Design the adjusting spindle that moves a small switch target along a gripper jaw. Measure from the inner face of a 2 mm wall in the jaw, which must hold the spindle endways in both directions. The wall has an upright slot 2.5 mm wide, open at the top. Behind it is a pocket 2.5 mm long and 6.7 mm wide, whose floor lies 2.2 mm below the spindle's axis.

On the other side the target, threaded M2.5, travels along a gutter that ends at the jaw's face, 23.7 mm from the datum. A spring with a 3.4 mm bore surrounds the spindle and pushes with up to about 4 N. The fitter drops the spindle in from above and turns it by screwdriver from the jaw's face, a few times in its life. Yearly need: 3,000.

The load is a few newtons, so soft C10C wire is strong enough, and it heads well. Two blows form the head and the thinner point, the thread is rolled, and the part is blackened.

The head is 4.2 mm across and 2.3 mm long. It drops into the pocket with 0.2 mm of end play and is too wide for the slot, so the wall holds it against the spring. A plain neck, 2.2 mm in diameter and 2 mm long, lies in the slot; that is also about the blank size for rolling M2.5.

The thread starts right after the wall, so it does not limit the target's travel. The spindle ends flush with the jaw's face, where a screwdriver reaches it and nothing sticks out. The last 0.7 mm is a plain point with a 0.5 mm slot, which keeps the slot out of the thread. The point is 1.9 mm across, because the bore of the target's M2.5 thread is only 2.01 to 2.14 mm, and the head leaves the target no other way on. A point as thick as the neck would be 0.06 to 0.19 mm too big to enter.

The part in CadQuery (millimetres):

```python
"""Cam spindle. Screw with a plain head, turned by a slot in its dog point"""

import cadquery as cq

JAW_OUTER = 49.2
SPINDLE_X, SPINDLE_HEAD_D, SPINDLE_HEAD, SPINDLE_NECK_D, SPINDLE_NECK = 25.5, 4.2, 2.3, 2.2, 2
SPINDLE_LENGTH = JAW_OUTER - SPINDLE_X
SPINDLE_THREAD, SPINDLE_SLOT, SPINDLE_SLOT_DEPTH = 2.5, 0.5, 0.7
SPINDLE_POINT_D = 1.9  # enters the target's thread, whose bore is at least 2.01
SPINDLE_THREAD_END = SPINDLE_LENGTH - SPINDLE_SLOT_DEPTH


def level(z):
    return cq.Workplane("XY", origin=(0, 0, z))


spindle = (
    level(-SPINDLE_HEAD)
    .circle(SPINDLE_HEAD_D / 2)
    .extrude(SPINDLE_HEAD)
    .union(level(0).circle(SPINDLE_NECK_D / 2).extrude(SPINDLE_NECK))
    .union(level(SPINDLE_NECK).circle(SPINDLE_THREAD / 2).extrude(SPINDLE_THREAD_END - SPINDLE_NECK))
    .union(level(SPINDLE_THREAD_END).circle(SPINDLE_POINT_D / 2).extrude(SPINDLE_SLOT_DEPTH))
    .cut(level(SPINDLE_THREAD_END).rect(SPINDLE_HEAD_D, SPINDLE_SLOT).extrude(SPINDLE_SLOT_DEPTH))
)

result = spindle
```
